- Rear wall of a planet carrier: it holds the back ends of three planet pins and carries the rear main bearing. Measure rearward from its front face, which rests on three posts of the carrier.
- Carrier: the posts have 2 mm lips, bore 50.03, reaching back past that face; M5 threads on a 19 mm radius at 60, 180 and 300°.
- Pins: 9.015 mm ends, 8.3 deep, on a 19 mm radius at 0, 120 and 240°. They must come free again for service.
- Bearing cone: bore 50, width 15, starting 3 mm back, followed by a 58 mm shim of 0.4 to 1.2 mm.
- A 20 mm shaft turns through the middle.
- Nothing may reach further back than 22.5 mm.
- Loads: 2,190 N on each pin end in an emergency; about 2,900 N axially and 1,000 N radially through the bearing.
- 5,000 a year, in grease.

This is a short turned part in tempered 42CrMo4 bar. The journal is 50.015 mm, a light press for the bearing cone, and its front end also fits the carrier's lips, so one ground diameter centres both. Behind it a rim 58 mm across and 2.5 mm thick backs the shim.

Three M5 screws at 9 N m clamp with roughly 27 kN, against a pull of 2,900 N. Friction passes about 60 N m; the pins take the rest of an emergency's 125. Their heads sink 5.3 mm deep and so stay inside the rear face.

The pin holes go right through, so that a puller can push on the pins while it draws the plate. They are reamed with the plate bolted to its own carrier, and the two stay a pair. At 19 mm radius they leave 1.5 mm of steel under the journal. The 22 mm centre hole clears the shaft by 1 mm all round.

Shim and cone cover the front of the rim, and the holes for pins and screws are plain, so these alone would give the puller no grip. It screws into three M5 threads in the rear face, 10 mm deep, on the 19 mm radius at 30, 150 and 270°, midway between pin holes and screws; they leave 2.8 mm of steel to either.

The part in build123d (millimetres):

```python
"""Carrier plate, drawn upward from its rear face at z = 0; the front face, the brief's datum, lies at z = 21.5."""

from functools import cache
from build123d import *

PLANETS = 3
ORBIT_R = 19
REAR_BEARING = (50, 72, 15)
CAGE_ROOM = 3  # the catalogue's free room behind each cup
CLEARANCE = {4: 4.5, 5: 5.5, 8: 8.4}
LIGHT_PRESS = 0.015
EDGE = 0.3
LEAD_IN = 0.5
CORNER_R = 0.5
REAR_JOURNAL_D = REAR_BEARING[0] + LIGHT_PRESS
POST_ANGLE = 180 / PLANETS
SUN_ROOM_D = 22
PIN_HOLE_D = 9
SHIM_T = 1
PLATE_D, PLATE_RIM_T = 58, 2.5
PLATE_H = PLATE_RIM_T + SHIM_T + REAR_BEARING[2] + CAGE_ROOM
PRELOAD_PCD = 38
PRELOAD_THREAD = 5
PRELOAD_SEAT_D, PRELOAD_SEAT_Z = 9, 5.3
PULLER_THREAD, PULLER_THREAD_L = 5, 10  # the puller's grip, in the rear face
PULLER_DRILL_D, PULLER_DRILL_L, DRILL_POINT = 4.2, 12.5, 0.76
TAP_MOUTH = 0.2
PLATE_OUTSIDE = [(PLATE_D, 0, "C", EDGE), (PLATE_D, PLATE_RIM_T, "C", EDGE), (REAR_JOURNAL_D, PLATE_RIM_T, "R", CORNER_R), (REAR_JOURNAL_D, PLATE_H, "C", LEAD_IN)]
PLATE_INSIDE = [(SUN_ROOM_D, 0, "C", LEAD_IN), (SUN_ROOM_D, PLATE_H, "C", EDGE)]
PULLER_HOLE = [
    (0, 0), (PULLER_THREAD + 2 * TAP_MOUTH, 0), (PULLER_THREAD, TAP_MOUTH), (PULLER_THREAD, PULLER_THREAD_L),
    (PULLER_DRILL_D, PULLER_THREAD_L), (PULLER_DRILL_D, PULLER_DRILL_L), (0, PULLER_DRILL_L + DRILL_POINT)]


def half_section(corners):
    """The closed outline of a turned body, right of its axis."""
    with BuildSketch(Plane.XZ) as section:
        points = [(c[0] / 2, c[1]) for c in corners]
        clockwise = sum(a[0] * b[1] - b[0] * a[1] for a, b in zip(points, points[1:] + points[:1])) < 0
        Polygon(*(points[::-1] if clockwise else points), align=None)
        for d, z, kind, size in (c for c in corners if len(c) == 4):
            corner = section.vertices().sort_by_distance((d / 2, z, 0))[0]
            chamfer(corner, size) if kind == "C" else fillet(corner, size)
    return section.sketch


@cache
def make_puller_hole():
    """A blind tapped hole, up from z = 0; its thread stands at the major diameter."""
    with BuildPart() as hole:
        revolve(half_section(PULLER_HOLE), Axis.Z)
    return hole.part


@cache
def make_carrier_plate():
    """The carrier's rear wall. Its pin holes go right through, so that a puller can bear on the pins."""
    with BuildPart() as plate:
        revolve(half_section(PLATE_OUTSIDE + PLATE_INSIDE[::-1]), Axis.Z)
        with Locations((0, 0, PLATE_H)), PolarLocations(ORBIT_R, PLANETS):
            CounterSinkHole(PIN_HOLE_D / 2, PIN_HOLE_D / 2 + EDGE, counter_sink_angle=90)
        with Locations(Rot(180, 0, 0)), PolarLocations(PRELOAD_PCD / 2, PLANETS, start_angle=POST_ANGLE):
            CounterBoreHole(CLEARANCE[PRELOAD_THREAD] / 2, PRELOAD_SEAT_D / 2, PRELOAD_SEAT_Z)
        with PolarLocations(PRELOAD_PCD / 2, PLANETS, start_angle=POST_ANGLE / 2):  # midway between pin holes and screws
            add(make_puller_hole(), mode=Mode.SUBTRACT)
    return plate.part


result = make_carrier_plate()
```
